Two uprights of a restaurant robot are joined at the top by a steel beam, and this cover hides it from behind and below. Depths are from the uprights' front faces, heights from the beam's flat top. The uprights are 102 mm deep with inner faces 396 mm apart, and their own linings end 85 mm down. The beam is 5 mm plate, from 20 to 82 mm deep. It is flat to 125 mm from the middle, then slopes down to 43 mm at 208 mm out, where it turns straight down into a leg at each end. A tab with its rear face at 90 mm has two 3.9 mm holes, 62 mm to each side and 20 mm down. A front cover meets this one at a depth of 12 mm, and a cap lies over both, its underside 21 mm up in the middle. Staff push the robot here and wipe it daily; no screw should show from behind. 3,000 a year.

Guests see this face, and its arch has to blend into both uprights, so it is moulded in PC-ABS with a wall of about 2.5 mm, thinned to 1.8 mm where it passes the beam's legs. It draws straight aft. The arch's underside rises 6 mm toward the rear face and the legs open by 0.8 mm, which gives the draft without a slide. The rear edges are rounded by 8 mm.

Two bosses stand on the steel tab and take 3.5 mm tapping screws from the front, before the front cover goes on. Nothing shows from behind.

Those screws are only 62 mm from the middle, and the ends reach past 198 mm. Alone, they would let the ends rattle or gape when someone pushes. So four ribs, 148 and 178 mm out, each have a slot that slips 6 mm over the beam's edge. They are 1.6 mm thick at the root, thinner than the wall, to limit sink marks on the face.

A panel for a name is sunk 0.5 mm into the rear. The gate is on the top edge, under the cap.

The part in FreeCAD (millimetres):

```python
"""Crossbar rear. y is the depth from the uprights' front faces; z runs up along them, and the beam's flat top lies at z = 838."""

import math
import FreeCAD as App
import Part
from FreeCAD import Vector

SIDES = (1, -1)
AFT = Vector(0, 1, 0)
PILOT = 3
RIB_T = (1.6, 1.1)
DEPTH, SHELL_T, SKIN_T, EDGE_R = 102, 2.5, 3, 10
MID = DEPTH / 2
NARROW = 198
ACROSS = 30
LEG_TOP = 753
ROOF = 862
BELLY = 770
SHELL_SPLIT = 12
SHOULDER = [(NARROW + ACROSS, LEG_TOP - 20), (NARROW + ACROSS, 801, 30), (127, ROOF, 24)]
KNEE = (596, 654, 690, 738)
FOOT_T = 8
BEAM_BEND = 12.5
STRAP_X = NARROW + SHELL_T + FOOT_T  # the outer face of the beam's legs
BEAM_T = 5
BEAM_W = 62
BEAM_TOP = 838
BEAM_REAR = DEPTH - 12
BEAM_KNEE = 795
BEAM_FLAT = 125
REAR_TAB = [(s * 62, 818) for s in SIDES]  # screws of the crossbar's shells
BAR_RIBS = (148, 178)
BAR_RIB_H = 20
BAR_GRIP = 6
NAME_PANEL = [(88, 812, 4), (62, 848, 4)]


def outline(points, y):
    """A face square to y, through points (x, z) or (x, z, corner radius)."""
    corners = []
    for k, p in enumerate(points):
        a, b, c = (Vector(q[0], y, q[1]) for q in (points[k - 1], p, points[(k + 1) % len(points)]))
        if len(p) > 2 and p[2] > 0:
            back, on = (a - b).normalize(), (c - b).normalize()
            half = math.acos(max(-1, min(1, back.dot(on)))) / 2
            reach = p[2] / math.tan(half)
            middle = b + (back + on).normalize() * (p[2] / math.sin(half) - p[2])
            corners.append((b + back * reach, middle, b + on * reach))
        else:
            corners.append((b,))
    edges = []
    for here, ahead in zip(corners, corners[1:] + corners[:1]):
        if len(here) == 3:
            edges.append(Part.Arc(*here).toShape())
        if (ahead[0] - here[-1]).Length > 1e-6:
            edges.append(Part.LineSegment(here[-1], ahead[0]).toShape())
    return Part.Face(Part.Wire(edges))


def shifted(points, by):
    """The line through points, moved to its right."""
    moved = []
    for k, p in enumerate(points):
        near = points[max(k - 1, 0):k + 2]
        legs = list(zip(near, near[1:]))
        a, b = (Vector(q[1] - o[1], o[0] - q[0], 0).normalize() for o, q in (legs[0], legs[-1]))
        step = (a + b) * (by / (1 + a.dot(b)))
        radius = [max(p[2] + by * math.copysign(1, a.cross(b).z), 0.4)] if len(p) > 2 else []
        moved.append((p[0] + step.x, p[1] + step.y, *radius))
    return moved


def both_sides(points):
    """A right half, followed by its mirror image."""
    return [*points, *((-p[0], *p[1:]) for p in reversed(points))]


def strip(points, thickness):
    """The section of a bent sheet: a line, and the same a thickness to its right."""
    return [*points, *reversed(shifted(points, thickness))]


def prism(points, start, end):
    """A sketch drawn out along y, as a tool body."""
    return outline(points, start).extrude(AFT * (end - start))


def pad(w, h, u=0, v=0):
    """The corners of a rectangle."""
    return [(u + a * w / 2, v + b * h / 2) for a, b in ((1, -1), (1, 1), (-1, 1), (-1, -1))]


def between(*faces):
    return Part.makeLoft([f.OuterWire for f in faces], True, True)


def roof_line(inset):
    return shifted(both_sides(SHOULDER), -inset)


def under_roof(inset):
    return prism(roof_line(inset), -100, 200)


def arch_body(inset):
    """The rear half of the crossbar, from its seam to its face; it runs on past the roof and the legs' ends."""
    def section(v, draft, rise):
        leg = NARROW + draft - 0.3 * inset  # the rear half's wall is thinner where it passes the beam's legs
        under = [(leg, LEG_TOP - 12), (leg, 773 + draft, 14), (121, 785 + rise, 40), (80, BELLY + rise, 60)]
        line = shifted(both_sides(under), inset)
        return outline([*line, (-260, line[-1][1]), (-260, 900), (260, 900), (260, line[0][1])], v)
    v = DEPTH - inset
    start = SHELL_SPLIT - (1 if inset > 0 else 0)
    body = between(section(start, 0, 0), section(v, 0.8, 6))
    edges = [e for e in body.Edges
             if abs(e.CenterOfMass.y - v) < 0.01 and abs(e.CenterOfMass.x) < 205 and e.CenterOfMass.z < 850]
    return body.makeFillet(EDGE_R - inset - 2, edges)


BAR_CLIP = Part.makeBox(600, 300, 900 - LEG_TOP, Vector(-300, -100, LEG_TOP))
BEAM_ARCH = both_sides([(STRAP_X, KNEE[2] + 8), (STRAP_X, BEAM_KNEE, BEAM_BEND), (BEAM_FLAT, BEAM_TOP, BEAM_BEND)])


def bar_ribs(root):
    """Ribs that stand on a shell's face at root; a slot in each takes the beam's edge."""
    edge, (thick, thin) = MID + BEAM_W / 2, RIB_T
    slot = prism(strip(shifted(BEAM_ARCH, 0.15), -BEAM_T - 0.3), MID, edge + 0.1)
    slope = (BEAM_TOP - BEAM_KNEE) / (STRAP_X - BEAM_FLAT)
    spots = [(s * x, BEAM_TOP - (x - BEAM_FLAT) * slope - BEAM_T / 2) for s in SIDES for x in BAR_RIBS]
    return [between(outline(pad(thick, BAR_RIB_H, x, w), root),
                    outline(pad(thin, BAR_RIB_H - 1, x, w), edge - BAR_GRIP)).cut(slot) for x, w in spots]


shell = arch_body(0).cut(arch_body(SHELL_T))
shell = shell.common(under_roof(SKIN_T + 0.1).common(BAR_CLIP))
shell = shell.cut(prism(both_sides(NAME_PANEL), DEPTH - 0.5, DEPTH + 0.5))
places = [Vector(x, BEAM_REAR, w) for x, w in REAR_TAB]
shell = shell.fuse([Part.makeCone(3.5, 3.65, DEPTH - BEAM_REAR - 1.5, p, AFT) for p in places])
for p in places:
    shell = shell.cut(Part.makeCone(PILOT / 2 - 0.05, PILOT / 2 - 0.15, DEPTH - BEAM_REAR - 2.2, p, AFT))
shell = shell.fuse(bar_ribs(DEPTH - SHELL_T + 1))

result = shell.removeSplitter()
Part.show(result)
```
